A wearable arm-support frame stands on two ball joints at the back of the waist. Each ball sits in a split socket of glass-filled nylon, and we need the piece that backs the socket's rear half.

Datum: the ball's centre, x across, z up the strut. The socket's rear face is flat, 39 mm wide, and runs from z = -16.5 to 20. The socket is hollow behind: only its 2 mm outer wall and a 10 mm boss round each screw reach this face. Four M5 button-head screws (heads 9.5 mm) pass through it at x = ±14, z = -11 and 14.5, into clinch nuts in a 4 mm plate of aluminium 6061 in front. They are tightened to 1.5 N m. The strut pushes the ball rearward with about 70 N.

A cloth cover hangs 9 mm behind the socket's face, and the screw heads (2.75 mm high) must stay clear of it. It is worn outdoors in rain. We need 1,600 a year.

Each screw pulls with about 1.5 / (0.2 × 0.005) = 1,500 N. Under a bare head that load would sit on a small ring of nylon, which creeps. A flat metal plate keeps the heads off the plastic and also bears on the socket's outer walls.

The 70 N from the ball is small: over the 28 mm between screws it stresses a 4 mm plate by only about 5 MPa. Thickness is therefore a matter of stock, and 4 mm aluminium 6061-T6 is already cut for the plate in front. With the screw heads it stands 6.75 mm off the socket, inside the 9 mm.

The outline leaves 7 mm round each screw centre, which gives 42 × 39.5 mm with 7 mm corners and covers the whole socket face. The holes are 5.5 mm, so the screws find their nuts freely. It is laser-cut with no bends, then tumbled; bare 6061 stands the rain.

The part in build123d (millimetres):

```python
"""Socket cap. It backs the rear half of the socket, and keeps the screws' heads off the plastic.
x runs across and y up the strut, both from the ball's centre; z = 0 is the face on the socket, and z points away from it."""

import math
from build123d import *

SIDES = (1, -1)
CUT = Mode.SUBTRACT
PLATE_T = 4
SOCKET_SCREW_X = 14
SOCKET_SCREW_ZS = (-11, 14.5)
SOCKET_SCREWS = [(way * SOCKET_SCREW_X, z) for z in SOCKET_SCREW_ZS for way in SIDES]
CAP_RIM, CAP_HOLE = 7, 5.5


def outline(corners):
    """A face through (x, y) corners; a third number is the corner's radius."""
    edges, ends = [], []
    for k, corner in enumerate(corners):
        p, radius = Vector(corner[:2]), corner[2] if len(corner) > 2 else 0
        a, b = ((Vector(corners[(k + step) % len(corners)][:2]) - p).normalized() for step in (-1, 1))
        half = math.radians(a.get_angle(b)) / 2
        ends.append((p + a * (radius / math.tan(half)), p + b * (radius / math.tan(half))) if radius else (p, p))
        if radius:
            edges.append(Edge.make_three_point_arc(ends[-1][0], p + (a + b).normalized() * (radius / math.sin(half) - radius), ends[-1][1]))
    edges += [Edge.make_line(a[1], b[0]) for a, b in zip(ends, ends[1:] + ends[:1]) if (a[1] - b[0]).length > 1e-6]
    face = Face(Wire(edges))
    return face if face.normal_at().Z > 0 else -face


def round_holes(holes, rim):
    """The corners of a plate that leaves a rim round a pattern of holes."""
    (x0, x1), (y0, y1) = ((min(v) - rim, max(v) + rim) for v in zip(*holes))
    return [(x0, y0, rim), (x1, y0, rim), (x1, y1, rim), (x0, y1, rim)]


CAP_HOLES = [(x, z, CAP_HOLE) for x, z in SOCKET_SCREWS]
corners = round_holes(SOCKET_SCREWS, CAP_RIM)
thickness = PLATE_T
holes = CAP_HOLES

with BuildPart() as part:
    with BuildSketch():
        add(outline(corners))
        for x, y, diameter in holes:
            with Locations((x, y)):
                Circle(diameter / 2, mode=CUT)
    extrude(amount=thickness)

result = part.part
```
